Inside a helicopter's turning hollow mast stands a thin tube that must not turn, because it carries a radar's cable and keeps the radar facing forward. This part holds the tube's lower end.

- Datum: the underside of the lowest deck, on the mast's axis. Up is positive.
- Deck: a 24 mm hole on the axis, and two M3 threads 19 mm to each side.
- Mast and its bearing's inner ring: both turn, and start 5 mm above the datum, at the top of that hole. Keep clear. The mast's bore is 9.53 mm, and its top is 352 mm above the datum.
- Tube: 7.94 mm outside, ending 16 mm below the datum. A 3.5 mm cable comes out of its end. A bearing housing on the mast's top holds the tube's upper end on the axis.
- Load: bearing drag of about 0.1 N m on the tube, and vibration at 21 Hz.
- The tube must come out upward for service, with this part left in place.
- 120 a year.

The tube has to stand in the middle of a turning mast, so centring comes first. A spigot of 23.9 mm enters the deck's 24 mm hole. It is only 2 mm high, which leaves 3 mm to the turning mast above it.

All of this is round about one axis, so I turn it from 6061 bar and ream the bore to 8 mm in the same holding. The tube slides in from above. The bore runs right through, so the cable leaves straight down.

Under the spigot is a flange 47 mm across and 4 mm thick, with holes for the two M3 screws. Below that an 18 mm boss makes the bore 18 mm long in all. That alone doesn't hold the tube upright: with 0.06 mm of play in the bore it could lean about 1.2 mm at the mast's top, and there is only 0.8 mm of room round it. The bearing housing up there keeps it upright, and this part centres its foot. An M4 set screw with a flat point in the boss, 10 mm under the deck, stops the tube from turning. Against 0.1 N m one is plenty, and thread locker keeps the vibration from working it loose. Loosening it frees the tube, as the flat point raises no burr to jam in the bore.

The part in FreeCAD (millimetres):

```python
"""Tube foot."""

import math
import FreeCAD as App
import Part
from FreeCAD import Vector

CLEAR = {2: 2.4, 2.5: 2.9, 3: 3.4, 4: 4.5, 5: 5.5, 6: 6.6}
LEAD_IN = 0.4
Y = Vector(0, 1, 0)
Z = Vector(0, 0, 1)
DOME_TUBE = 7.938


def eased(profile):
    """A profile of (r, z) corners; a third value chamfers that corner."""
    out = []
    for before, (r, z, *c), after in zip(profile[-1:] + profile[:-1], profile, profile[1:] + profile[:1]):
        corner = Vector(r, 0, z)
        if c:
            for p in (before, after):
                way = Vector(p[0], 0, p[1]) - corner
                way.normalize()
                out.append(corner + way * c[0])
        else:
            out.append(corner)
    return out


def section(profile):
    points = eased(profile)
    return Part.Face(Part.makePolygon(points + points[:1]))


def holes(spots, d, depth):
    return [Part.makeCylinder(d / 2, depth, at, way * -1) for at, way in spots]


FOOT_SCREWS = [(Vector(side * 19, 0, 0), Z * -1) for side in (1, -1)]
TUBE_FIT = math.ceil(DOME_TUBE) / 2
TUBE_FOOT_PROFILE = [(TUBE_FIT, -16), (9, -16, 0.5), (9, -4), (23.5, -4), (23.5, 0), (11.95, 0), (11.95, 2, LEAD_IN), (TUBE_FIT, 2, LEAD_IN)]
TUBE_FOOT_SCREW = (Vector(0, 9, -10), Y)

foot = section(TUBE_FOOT_PROFILE).revolve(Vector(0, 0, 0), Z, 360)
foot = foot.cut(holes([(at + Vector(0, 0, -4), way) for at, way in FOOT_SCREWS], CLEAR[3], 4))
foot = foot.cut(holes([TUBE_FOOT_SCREW], 4, 9))

result = foot
Part.show(result)
```
